- Sliding foot between one piston of an axial piston pump and its tilted swash face. Nine run in a ring, 13,500 a year.
- Piston: hardened ball of 10.94 mm, centre 10.5 mm above the swash face, with a 2 mm oil hole. Its neck is 7.5 mm thick. The ball tilts up to 17.5° every way and must also be pulled back on the suction stroke.
- Swash face: nitrided iron, flat. Sliding speed is 9.4 m/s (30 mm radius, 3,000 rpm).
- Retainer: a 3 mm plate, its underside 3.5 mm above the swash face, holds the foot down through a 16.6 mm hole. The foot wanders 0.8 mm from the hole's centre.
- Next foot: centres come within 20.5 mm.
- Load: 4.46 kN along the piston at 270 bar, so 4.7 kN square to the face.
- Mineral oil, 20 to 90 °C.

At 9.4 m/s under 4.7 kN, oil has to carry most of the load. The piston's oil passes a 2 mm hole into a 9 mm pocket under the 20 mm sole. With the pressure falling across the rim, this lifts with π(10² - 4.5²) / (2 ln(10/4.5)) = 157 mm², x 27 MPa = 4.2 kN. The rest keeps the sole down. An 11 mm pocket would give 4.9 kN and lift it.

- **Sole, 20 mm:** leaves 0.5 mm to the next foot, and a rim for the retainer to hold.
- **Body, 13.5 mm:** has 1.55 mm of room all round in the retainer's hole, against 0.8 mm of wander.
- **Lip:** turned open, then swaged over the ball to a 9.7 mm mouth, so it can pull the piston. It ends 2.6 mm above the ball's centre, which allows about 19° of tilt. At 2.9 mm it would strike the neck before 17.5°.

CuAl10 bronze runs well on nitrided iron and is ductile enough to swage.

CAD program (CadQuery, mm):

```python
"""Slipper, with its lip swaged. Origin in the ball's centre, Z away from the swash face; the sole is at Z = -10.5."""

import cadquery as cq

BALL_D = 11
OIL_D = 2
SLIPPER_H, SOLE_D, SOLE_T, SLIPPER_D, SOLE_POCKET = 10.5, 20, 3.5, 13.5, (9, 0.4)  # the pocket carries 95% of the thrust at most

RETAINER_Z = SOLE_T - SLIPPER_H
SLIPPER = [(SOLE_D / 2, -SLIPPER_H), (SOLE_D / 2, RETAINER_Z), (SLIPPER_D / 2, RETAINER_Z), (SLIPPER_D / 2, 0)]
SWAGED_LIP, OPEN_LIP = (5.6, 2.6), (6.05, 2.6)
swaged = True

lip = SWAGED_LIP if swaged else OPEN_LIP
slipper = (
    cq.Workplane("XZ")
    .polyline([(OIL_D / 2, -SLIPPER_H), *SLIPPER, lip, (OIL_D / 2, lip[1])])
    .close()
    .revolve(360, (0, 0, 0), (0, 1, 0))
    .cut(cq.Workplane("XY").sphere(BALL_D / 2))
)
if not swaged:
    slipper = slipper.cut(cq.Workplane("XY").circle(BALL_D / 2).extrude(BALL_D))

pocket_d, pocket_depth = SOLE_POCKET
slipper = slipper.cut(
    cq.Workplane("XY", origin=(0, 0, -SLIPPER_H)).circle(pocket_d / 2).extrude(pocket_depth)
)

result = slipper
```
